The neck of a robot's turning head runs in a fixed housing, which is this part (300 a year). Heights are from its foot.

- Foot: on a flange with six 3.4 mm holes on a 53 mm circle; the flange's 47 mm spigot enters 3.9.
- Two 30 x 47 x 9 bearings, at 4 to 13 and 49 to 58, with a spacer between their outer rings. A 34 mm shaft goes on upward.
- At 74 it carries a fixed gear: bore 38, three M3 screws on a 46 mm circle, at the rear and both sides.
- Two 5 mm stop pins pass through the gear on the same circle, 63 degrees either side of the front, and are held here. Each takes about 130 N.
- The head's 62 mm wide slot swings past the upper part.
- Bearing load up to 280 N.

Two bearings 45 mm apart only run freely if their seats are in line, so one 47 mm bore, 58 mm deep, is turned for both in a single chucking. The flange's spigot closes it from below and holds the stack.

Aluminium bar is ample: 280 N on a 47 x 9 mm seat is under 1 MPa. The foot is 60 mm across for its first 14 mm, to give wall round the six M3 threads. Above that the outside drops to 54 mm, 4 mm clear of the head's slot on each side.

The top is left 16 mm thick. It stops the upper bearing, takes the gear's threads and grips the stop pins in 11 mm deep press holes. A 35 mm hole clears the shaft by 0.5 mm all round. A 3 mm spigot of 38 mm centres the gear on the bearings' axis, and so keeps the mesh even through the turn.

The part in build123d (millimetres):

```python
"""Bearing seat."""

import math
from functools import cache
from build123d import *

PITCH = {3: 0.5, 4: 0.7, 5: 0.8, 6: 1, 8: 1.25, 10: 1.5}  # metric coarse
CORE = {3: 2.5, 4: 3.3, 5: 4.2, 6: 5, 8: 6.8, 10: 8.5}  # tap drills
LEAD = 0.4  # lead-in chamfer of seats and spigots
PRESS = 0.02  # the grip of a dowel in aluminium


def polar(r, az):
    """The place at radius r and bearing az."""
    return -r * math.cos(math.radians(az)), -r * math.sin(math.radians(az))


def circle_of(d, count, start=0):
    """Evenly spaced places on a circle of diameter d."""
    return [(d / 2 * math.cos(a), d / 2 * math.sin(a)) for a in (math.radians(start + 360 * k / count) for k in range(count))]


PAN_RANGE = 45
NECK_Z = 590
NECK_T = 6
FLANGE_Z = NECK_Z + NECK_T
FLANGE_T = 8
FLANGE_SPIGOT = 60
FLANGE_BORE = 42
SPIGOT_H = 4
SEAT_SCREWS = circle_of(53, 6)
PAN_BEARING, PAN_SPACER = (30, 47, 9), 36  # 6906
SEAT_Z, SEAT_D, SEAT_LID, SEAT_HOLE = FLANGE_Z + FLANGE_T, 54, 16, 35
PAN_BEARING_Z = [SEAT_Z + SPIGOT_H, SEAT_Z + SPIGOT_H + PAN_BEARING[2] + PAN_SPACER]
SHOULDER_Z = PAN_BEARING_Z[1] + PAN_BEARING[2]
GEAR_Z = SHOULDER_Z + SEAT_LID
GEAR_BORE = 38
GEAR_PCD = 46
GEAR_SCREWS = circle_of(GEAR_PCD, 4, -90)[:3]
STOP_D = 5
BUFFER_D = 7
OVERRUN = 3
ANVIL_DEEP = 10


def section(points):
    """Half a section for a revolve about z, from (radius, z) corners."""
    with BuildSketch(Plane.XZ) as sketch:
        Polygon(*points, align=None)
    return sketch.sketch


def steps(*rows):
    """The corners of a row of diameters (d, from z, to z), each with a lead-in at its free edges."""
    points = []
    for k, (d, z0, z1) in enumerate(rows):
        r, before, after = d / 2, k and rows[k - 1][0], k + 1 < len(rows) and rows[k + 1][0]
        points += [(r - LEAD, z0), (r, z0 + LEAD)] if d > before else [(r, z0)]
        points += [(r, z1 - LEAD), (r - LEAD, z1)] if d > after else [(r, z1)]
    return points


def bore(*rows):
    """The corners of a row of bores, with a lead-in at both mouths."""
    points = [(d / 2, z) for d, *ends in rows for z in ends]
    (r0, z0), (r1, z1) = points[0], points[-1]
    return ([(r0 + LEAD, z0), (r0, z0 + LEAD)] if r0 else points[:1]) + points[1:-1] + ([(r1, z1 - LEAD), (r1 + LEAD, z1)] if r1 else points[-1:])


def turned(outside, inside=None):
    """The half section between an outside and a bore, both listed upward."""
    return section(outside + (inside or [(0, outside[0][1]), (0, outside[-1][1])])[::-1])


def drills(d, places, depth=400):
    """Holes down from z = 0 at each place, to be subtracted."""
    return [Solid.make_cylinder(d / 2, depth, Plane((*place, -depth))) for place in places]


def tapped(size, places, depth):
    """Blind tapped holes down from z = 0, with their tap drill three pitches deeper."""
    return drills(size, places, depth) + drills(CORE[size], places, depth + 3 * PITCH[size])


def on(plane, tools):
    """Those holes, entering at a face."""
    return [plane.location * tool for tool in tools]


def top(z):
    return Plane.XY.offset(z)


def underside(z):
    """Mirror-symmetric hole patterns keep their places on it."""
    return Plane((0, 0, z), x_dir=(1, 0, 0), z_dir=(0, 0, -1))


ANVIL_AZ = PAN_RANGE + OVERRUN + 2 * math.degrees(math.asin((BUFFER_D + STOP_D) / (2 * GEAR_PCD)))
ANVILS = [polar(GEAR_PCD / 2, side * ANVIL_AZ) for side in (-1, 1)]
SEAT_H, SEAT_DEEP, SEAT_THREAD, GEAR_THREAD = GEAR_Z - SEAT_Z, SHOULDER_Z - SEAT_Z, 9, 7
BEARING_SEAT = (steps((FLANGE_SPIGOT, 0, 14), (SEAT_D, 14, SEAT_H), (GEAR_BORE - 0.04, SEAT_H, SEAT_H + 3)),
                bore((PAN_BEARING[1], 0, SEAT_DEEP), (FLANGE_BORE, SEAT_DEEP, SEAT_DEEP + 1), (SEAT_HOLE, SEAT_DEEP + 1, SEAT_H + 3)))


@cache
def make_bearing_seat():
    with BuildPart() as seat:
        revolve(turned(*BEARING_SEAT), Axis.Z)
        add(on(underside(0), tapped(3, SEAT_SCREWS, SEAT_THREAD)) + on(top(SEAT_H), tapped(3, GEAR_SCREWS, GEAR_THREAD) + drills(STOP_D - PRESS, ANVILS, ANVIL_DEEP + 1)), mode=Mode.SUBTRACT)
    return seat.part


result = make_bearing_seat()
```
